Background: a drone's video transmitter sits in the rear bay, above the battery leads, and needs something to stand on. Datum: centre of the shelf, +y forward.

- Four M3 pillars, 5.5 mm across flats, stand at (±15.25, ±15.25). Their screws have 5.7 mm heads, on top.
- The transmitter is 24 mm wide, 38 mm long and 10 mm high, weighs 21 g, and sits centred. It has M2 threads 4 mm deep in its underside at (±10, ±10); the screws are M2 x 5.
- A cable tie, 2.5 mm wide and 1 mm thick, also goes round it at y = -2.
- Battery leads pass underneath and must not short to the shelf.
- Vibration and hard landings. 1,200 a year, at low cost.

With 21 g on four pillars, strength hardly matters; insulation above the battery leads does. Phenolic laminate 2 mm thick gives both cheaply, and it is routed flat with no tooling. That thickness also leaves 3 mm of an M2 x 5 screw in the transmitter's 4 mm threads.

The shelf is 38 mm square, as long as the transmitter. The M3 heads keep 0.9 mm from its edge and 0.4 mm from the transmitter's sides, so the pillar screws can be turned with the transmitter in place. Corners are rounded to 3.5 mm.

Holes are 3.2 mm for the pillars and 2.4 mm for the transmitter. Two slots, 2.5 x 4.5 mm, sit at x = ±12.5 mm, right at the transmitter's sides, so the tie drops straight down through them and pulls tight. It holds the transmitter if a small screw shakes loose.

CAD program (build123d, mm):

```python
"""Shelf."""

from functools import cache
from build123d import *

SHELF_T = 2
M3_HOLE = 3.2
STACK = 30.5  # standard board pattern, M3
SHELF_SIZE = 38
VTX_W = 24
TIE_T = 1
TIE_Y = -2
VTX_PATTERN = 20
VTX_HOLE = 2.4


def outline(corners):
    """A flat face through corners (x, y, radius)."""
    with BuildSketch(mode=Mode.PRIVATE) as face:
        points = [c[:2] for c in corners]
        area = sum(a[0] * b[1] - a[1] * b[0] for a, b in zip(points, points[1:] + points[:1]))
        Polygon(*(points if area > 0 else points[::-1]), align=None)
        for x, y, radius in corners:
            if radius:
                fillet(face.vertices().sort_by_distance((x, y, 0))[0], radius)
    return face.sketch


def four(x, y):
    return [(x, -y), (x, y), (-x, y), (-x, -y)]


STACK_HOLES = four(STACK / 2, STACK / 2)
VTX_HOLES = four(VTX_PATTERN / 2, VTX_PATTERN / 2)


def shelf_outline():
    return outline([(x, y, 3.5) for x, y in four(SHELF_SIZE / 2, SHELF_SIZE / 2)])


def shelf_slots():
    return [outline([(side * (VTX_W + TIE_T) / 2 + x, TIE_Y + y, 1.1) for x, y in four(1.25, 2.25)]) for side in (1, -1)]


@cache
def make_shelf():
    with BuildPart() as shelf:
        extrude(shelf_outline(), amount=SHELF_T)
        for slot in shelf_slots():
            extrude(slot, amount=SHELF_T, mode=Mode.SUBTRACT)
        with Locations(*STACK_HOLES):
            Hole(M3_HOLE / 2)
        with Locations(*VTX_HOLES):
            Hole(VTX_HOLE / 2)
    return shelf.part


result = make_shelf()
```
